A stepper motor turns a small rotary valve through 90°. This part joins the two shafts and tells a sensor where home is. The datum is the motor's front face; distances run toward the valve.

- The motor's shaft is 5 mm in diameter and ends at 24 mm, with a flat 0.5 mm deep over its last 18 mm.
- The valve's face is at 39 mm. Its 6 mm stem begins at 27 mm and has the same flat on the same side. Stem and rotor are one piece of PTFE.
- A Hall sensor faces the valve at 7 mm, with screw heads to 8.7 mm. It covers 12 to 23 mm from the axis, on the side that both flats face at home.
- The part carries a 6 × 3 mm magnet past that sensor.
- Four posts, 5.5 mm across flats, stand on a 31 mm square round the axis. M3 screws in 3.4 mm holes hold the valve to them, and nothing else centres it.
- Torque is 0.35 N m in work and 0.5 N m at peak, in both directions.
- 100 a year.

Both shafts have flats, so between metal shafts a rigid sleeve with set screws is enough, provided its bores and the shafts are truly in line. The valve can shift 0.2 mm each way on its screws, so these are tightened only once the sleeve is on both shafts. The sleeve is turned from 6061, and both bores are reamed in one chucking: 5.02 mm for the motor and 6.02 mm, 11.5 mm deep, for the valve.

The sleeve is 18 mm across and 27.5 mm long. It starts 9.5 mm from the motor's face and ends 2 mm short of the valve. The motor's shaft enters 14.5 mm and the stem 10 mm. One M4 set screw bears on each flat, with about 6 mm of wall or more for its thread.

The PTFE stem does not hold. The torque shears its 6 mm at 8 MPa in work and 12 MPa at peak, while PTFE yields at about 6 to 8 MPa in shear and also creeps away under a set screw. No sleeve cures that, because the stem carries the whole torque on into the valve. So the valve's designer is asked for a stainless steel stem, 6 mm with the same length and flat, fixed in the PTFE rotor so that the joint passes 0.5 N m both ways. Such steel yields at about 120 MPa in shear, ten times the peak. The sleeve is drawn for that stem and isn't to be fitted to a PTFE one.

At the motor's end a disc carries the magnet at 13.5 mm radius, over the sensor with a 2.5 mm gap. The disc is 36 mm across, because the posts' corners leave only about 18.7 mm of radius. It is 6 mm thick, so the magnet's 3 mm seat stays blind.

The part in FreeCAD (millimetres):

```python
"""Valve coupling. Joins the motor's shaft to the valve's stem; its disc carries the home magnet over the sensor. Origin: its end toward the motor."""

import FreeCAD as App
import Part
from FreeCAD import Vector

LEAD_IN = 0.4  # chamfer of the outer edges at the sleeve's valve end and the disc's motor end
MAGNET_T = 3
MAGNET_SEAT = 6.1
NEMA_SHAFT = 5
VALVE_STEM = 6  # stainless steel with a flat; PTFE would shear
VALVE_COUPLING_D = 18
VALVE_COUPLING_L = 27.5


def circles(part, radius, z):
    """The round edges of that radius at that height."""
    return [e for e in part.Edges if isinstance(e.Curve, Part.Circle) and abs(e.Curve.Radius - radius) < 1e-4 and abs(e.Curve.Center.z - z) < 1e-4]


VALVE_SET_SCREWS, VALVE_DISC, VALVE_DISC_T, VALVE_MAGNET_R = (10.5, 22.5), 36, 6, 13.5  # on the coupling

sleeve = Part.makeCylinder(VALVE_COUPLING_D / 2, VALVE_COUPLING_L)
disc = Part.makeCylinder(VALVE_DISC / 2, VALVE_DISC_T)
coupling = sleeve.fuse(disc).removeSplitter()
coupling = coupling.makeChamfer(LEAD_IN, circles(coupling, VALVE_COUPLING_D / 2, VALVE_COUPLING_L) + circles(coupling, VALVE_DISC / 2, 0))

coupling = coupling.cut(Part.makeCylinder(NEMA_SHAFT / 2 + 0.01, VALVE_COUPLING_L))
coupling = coupling.cut(Part.makeCylinder(VALVE_STEM / 2 + 0.01, 11.5, Vector(0, 0, VALVE_COUPLING_L - 11.5)))
for z in VALVE_SET_SCREWS:
    coupling = coupling.cut(Part.makeCylinder(4 / 2, VALVE_COUPLING_D / 2 + 1, Vector(0, 0, z), Vector(0, 1, 0)))
coupling = coupling.cut(Part.makeCylinder(MAGNET_SEAT / 2, MAGNET_T, Vector(0, VALVE_MAGNET_R, 0)))

result = coupling
Part.show(result)
```
